We need the lower grip of a one-hand locking clamp, the lever that the fingers squeeze. Take the drive rivet as origin, x toward the tail with the tool locked, y toward the other handle.

At the origin it straddles a jaw hub 9.6 mm thick. At (32.5, 22.5) it holds a link eye 9.2 mm wide and 17 mm across. Both joints use rivets with a 6.9 mm shank and a 5.9 mm tail, and 3.5 kN runs between them. At (66, 28.5) a smaller rivet, 3.9 and 2.9 mm, carries a release lever 9.2 mm wide. That lever rests on this part's floor, which must pass through (79, 21.1) so that the link stops at the right angle.

The hand pulls with up to 300 N. The lever's tail, ending at x = 158, must stay free for a finger. Damp, gritty surroundings; 12,000 a year, and weight counts.

Everything it carries sits between two walls, so a pressed channel is the natural form: 2 mm sheet, 14 mm outside, 10 mm inside. The back is rounded at its corners for the fingers and runs on a 200 mm radius, which puts the floor where the lever needs it. The channel ends about 141 mm behind the drive rivet, so about 17 mm of the lever stands clear.

Two flat ears of 9.5 mm radius take the drive rivet, with a notch between them and the back. Half of 3.5 kN on a 5.9 mm tail in 2 mm sheet is about 150 MPa of bearing pressure, at every use. I therefore use 16MnCr5, pressed soft and then carbonitrided.

Epoxy powder protects it. The holes are pierced in line after forming, 0.2 mm over the rivets' nominal sizes to allow for the coat: the larger size in one wall, the smaller in the other.

CAD program (CadQuery, mm):

```python
"""Moving handle. The origin is the clamp's main pivot, on which the jaw turns; the drive rivet, the brief's datum, is at B."""

import math

import cadquery as cq

B = (4, -40.5)
C = (36.5, -18)
E = (70, -12)
SHEET, WIDTH = 2, 14  # both handles
GAP = WIDTH - 2 * SHEET
PIVOT, PIVOT_TAIL, PIN, PIN_TAIL = 7, 6, 4, 3  # shouldered rivets
COATED = 0.2
BOW, BOW_R = (120, -218), 200
GRIP_CORNER, EAR_R = 5, 9.5
NOTCH, NOTCH_W = [(20, -51), (14.7, -42.9)], 3.5  # between the ears and the back
GRIP_SIDE = [(-1.1, -32.6, 0), (35, -9.2, 20), (84, -4.9, 300), (140, -9.5, 6), (146.5, -23, 0), (*NOTCH[0], 0), (*NOTCH[1], 0), (*B, 0)]


def slab(corners, thickness):
    """A side outline through corners (x, y, radius), as thick to each side of the middle plane."""
    body = cq.Workplane("XY").polyline([c[:2] for c in corners]).close().extrude(thickness / 2, both=True)
    for x, y, radius in corners:
        if radius:
            body = body.edges("|Z").edges(cq.selectors.NearestToPointSelector((x, y, 0))).fillet(radius)
    return body


def bowed(radius, width, corner):
    """A bar with a round-cornered back that runs on an arc about BOW."""
    return (
        cq.Workplane("YZ", origin=(*BOW, 0))
        .moveTo(radius + 25, 0)
        .rect(50 - 2 * corner, width - 2 * corner)
        .offset2D(corner)
        .revolve(55, (0, 0, 0), (0, 1, 0))
        .rotate((*BOW, 0), (*BOW, 1), -17)
    )


notch_x, notch_y = NOTCH[1][0] - NOTCH[0][0], NOTCH[1][1] - NOTCH[0][1]
notch = (
    cq.Workplane("XY")
    .moveTo(*NOTCH[0])
    .slot2D(2 * math.hypot(notch_x, notch_y) + NOTCH_W, NOTCH_W, math.degrees(math.atan2(notch_y, notch_x)))
    .extrude(WIDTH, both=True)
)

handle = (
    bowed(BOW_R, WIDTH, GRIP_CORNER)
    .intersect(slab(GRIP_SIDE, 20))
    .union(cq.Workplane("XY").moveTo(*B).circle(EAR_R).extrude(WIDTH / 2, both=True))
    .cut(cq.Workplane("XY").moveTo(*B).circle(EAR_R).extrude(GAP / 2, both=True))
    .cut(bowed(BOW_R + SHEET, GAP, GRIP_CORNER - SHEET))
    .cut(notch)
)

# For shouldered rivets (place, shank, tail): the shank's hole in the upper wall, the tail's in the lower.
for place, shank, tail in [(B, PIVOT, PIVOT_TAIL), (C, PIVOT, PIVOT_TAIL), (E, PIN, PIN_TAIL)]:
    for d, depth in [(shank, WIDTH), (tail, -WIDTH)]:
        handle = handle.cut(cq.Workplane("XY").moveTo(*place).circle((d + COATED) / 2).extrude(depth))

result = handle
```
